Outer half of a toy robot's wheel, the side that everyone sees; both wheels use it, so 100,000 a year. All in mm from the wheel's middle plane, outward positive.

It is joined for good to an ABS disc. The disc has a spigot of radius 29.65, a flange face at -2.2 with a welding ridge at radius 30.25, and three pegs, 4.6 across, standing from +1.7 to +4.7 on radius 26.6 at 120 degrees. Its hub, 8 across, comes out to +8.5 in the centre, and a screwdriver must reach into it.

A rubber ring of 4 mm cord, with a free bore of 61, is stretched on by hand. It must sit at radius 31 and mustn't creep off outward; the disc's flange holds it on the inside.

The wheel may stand up to 20 outward. It carries up to 3 N, and it gets dropped.

The disc is ABS with a welding ridge, so this half is clear ABS too. A skirt with a 1.2 mm wall ends on the ridge and melts to it all round.

The outside of the skirt is the tyre's seat, 62 mm across, so the 61 mm ring is stretched by 1 mm and grips. At +2.2 a flange of radius 33 keeps it from creeping outward. With the disc's flange that makes a groove 4.4 mm wide for the 4 mm cord.

From there a dome rises to 13 mm, well inside the 20 mm allowed. A curved shell, 1.5 mm thick at the dish and 1.2 mm at the skirt, is stiffer than a flat plate when the toy is dropped, and a circular rib at radius 20 backs it. The middle is dished down to 7.5 mm, so the hub's tip stands 1 mm proud in an 8.4 mm hole and a screwdriver finds it.

Three bosses take the pegs with 0.15 mm of clearance. Twelve shallow panels, 0.3 mm deep, decorate the dome and leave 1.0 to 1.1 mm of wall under them.

The part in build123d (millimetres):

```python
"""Wheel dome."""

from math import cos, radians, sin, tan
from build123d import *

WALL = 1.5
DRAFT = 1  # degrees
FINE_DRAFT = 0.6  # on ribs, bores and guiding faces
SLIP = 0.15  # clearance of what is only located
LEAD = 0.3  # lead-in chamfer
PEG_D = 4.6
PEG_BOSS_D = 7
PEG_SPARE = 0.3
AXLE_Z = 35
TYRE_CORD = 4
RIM_R = 33
SEAT_R = AXLE_Z - TYRE_CORD
GROOVE = TYRE_CORD / 2 + 0.2
WHEEL_WALL = 1.2
DOME_H, DOME_BELLY, DISH_R, DISH_Z = 13, (24, 9), 9.5, 7.5
WEB_Z, WHEEL_PEG_R, WHEEL_PEG_L, WHEEL_PEGS = 1.7, 26.6, 3, 3
DOME_RING_R, DOME_RING_Z = 20, 6
DOME_PANELS, DOME_PANEL_R, DOME_PANEL_W, DOME_PANEL_DEPTH = 12, (21.5, 28.5), 6.5, 0.3
RIM_TAB_R, RIM_TAB_W, RIM_TAB_Z = (29, 32.5), 2.6, 6
HUB_TIP_D = 8


def polar(r, angle, about=(0, 0)):
    return about[0] + r * cos(radians(angle)), about[1] + r * sin(radians(angle))


def slope(length, draft=FINE_DRAFT):
    return length * tan(radians(draft))


def drafted(sketch, z0, z1, mode=Mode.ADD, plane=Plane.XY, draft=FINE_DRAFT):
    """Extrudes the sketch from z0 to z1 of the plane; it narrows by the draft on the way."""
    with BuildPart() as prism:
        extrude(sketch, abs(z1 - z0), dir=(0, 0, 1), taper=draft)
        if (prism.part.center().Z > 0) != (z1 > z0):
            mirror(about=Plane.XY, mode=Mode.REPLACE)
    add(plane.offset(z0) * prism.part, mode=mode)


def turned(points, mode=Mode.ADD, place=Location()):
    """Revolves an outline of (radius, z) about Z; a pair of points in it is an arc through the first to the second."""
    with BuildPart() as solid:
        with BuildSketch(Plane.XZ):
            with BuildLine():
                last = points[0]
                for step in [*points[1:], points[0]]:
                    arc = isinstance(step[0], tuple)
                    ThreePointArc(last, *step) if arc else Line(last, step)
                    last = step[1] if arc else step
            make_face()
        revolve(axis=Axis.Z)
    add(place * solid.part, mode=mode)


def post(at, z0, z1, d, mode=Mode.ADD, plane=Plane.XY, draft=FINE_DRAFT, lead=0):
    """A boss or peg from its root at z0 to its tip at z1, where it is d across."""
    way = 1 if z1 > z0 else -1
    tip = [(d / 2, z1 - way * lead), (d / 2 - lead, z1)] if lead else [(d / 2, z1)]
    turned([(0, z0), (d / 2 + slope(abs(z1 - z0), draft), z0), *tip, (0, z1)], mode, plane.location * Pos(*at))


def bore(at, z0, z1, d, plane=Plane.XY, draft=0, lead=LEAD):
    """A cored hole from its chamfered mouth at z0 to z1, where it is d across."""
    way, mouth = 1 if z1 > z0 else -1, d / 2 + slope(abs(z1 - z0), draft)
    start = [(mouth + lead, z0), (mouth, z0 + way * lead)] if lead else [(mouth, z0)]
    turned([(0, z0), *start, (d / 2, z1), (0, z1)], Mode.SUBTRACT, plane.location * Pos(*at))


def oblong(x0, x1, y0, y1, r=0):
    with BuildSketch() as outline:
        with Locations(((x0 + x1) / 2, (y0 + y1) / 2)):
            RectangleRounded(abs(x1 - x0), abs(y1 - y0), r) if r else Rectangle(abs(x1 - x0), abs(y1 - y0))
    return outline.sketch


def peg_hole(at, z0, z1, fit):
    """Takes a peg that ends at z1, with the same fit along its whole taper."""
    bore(at, z0, z1 + (PEG_SPARE if z1 > z0 else -PEG_SPARE), PEG_D + fit, draft=FINE_DRAFT)


def dome_arc(under=0):
    """The dome's curve from its dish to its rim, or one that lies so far under it."""
    return (DISH_R + WHEEL_WALL, DOME_H - under), ((DOME_BELLY[0], DOME_BELLY[1] - under), (RIM_R - 1, GROOVE + WALL - under))


WHEEL_PEGS_AT = [polar(WHEEL_PEG_R, 360 * k / WHEEL_PEGS) for k in range(WHEEL_PEGS)]
SKIRT_R = SEAT_R - WHEEL_WALL

with BuildPart() as room:
    turned([(0, -GROOVE), (RIM_R, -GROOVE), (RIM_R, 0), dome_arc(WALL)[1][1], (dome_arc(WALL)[1][0], dome_arc(WALL)[0]),
            (DISH_R + WHEEL_WALL - 0.3, DISH_Z - WHEEL_WALL), (0, DISH_Z - WHEEL_WALL)])
    post((0, 0), -GROOVE, DOME_H, 2 * (SKIRT_R - slope(DOME_H + GROOVE, DRAFT)), Mode.INTERSECT, draft=DRAFT)
    turned([(DOME_RING_R - 0.45, DOME_RING_Z), (DOME_RING_R + 0.45, DOME_RING_Z), (DOME_RING_R + 0.55, DOME_H), (DOME_RING_R - 0.55, DOME_H)], Mode.SUBTRACT)
    for at in WHEEL_PEGS_AT:
        post(at, DOME_H, WEB_Z, PEG_BOSS_D, Mode.SUBTRACT)
with BuildPart() as panels:
    with BuildSketch():
        with PolarLocations(sum(DOME_PANEL_R) / 2, DOME_PANELS, 180 / DOME_PANELS):
            Rectangle(DOME_PANEL_R[1] - DOME_PANEL_R[0], DOME_PANEL_W)
    extrude(amount=DOME_H)
    turned([(0, 0), (0, DOME_H), *dome_arc(DOME_PANEL_DEPTH), (RIM_R - 1, 0)], Mode.SUBTRACT)
with BuildPart() as dome:
    turned([(0, DISH_Z), (DISH_R - 0.3, DISH_Z), (DISH_R, DOME_H), *dome_arc(), (RIM_R, GROOVE + 0.9), (RIM_R, GROOVE),
            (SEAT_R + slope(GROOVE, DRAFT), GROOVE), (SEAT_R - slope(GROOVE, DRAFT), LEAD - GROOVE), (SEAT_R - LEAD, -GROOVE), (0, -GROOVE)])
    drafted(Rot(0, 0, -180 / WHEEL_PEGS) * oblong(*RIM_TAB_R, -RIM_TAB_W / 2, RIM_TAB_W / 2), GROOVE + 0.5, RIM_TAB_Z, draft=DRAFT)
    add(room.part, mode=Mode.SUBTRACT)
    add(panels.part, mode=Mode.SUBTRACT)
    bore((0, 0), DISH_Z - WHEEL_WALL, DISH_Z, HUB_TIP_D + 0.4)
    for at in WHEEL_PEGS_AT:
        peg_hole(at, WEB_Z, WEB_Z + WHEEL_PEG_L, SLIP)

result = dome.part
```
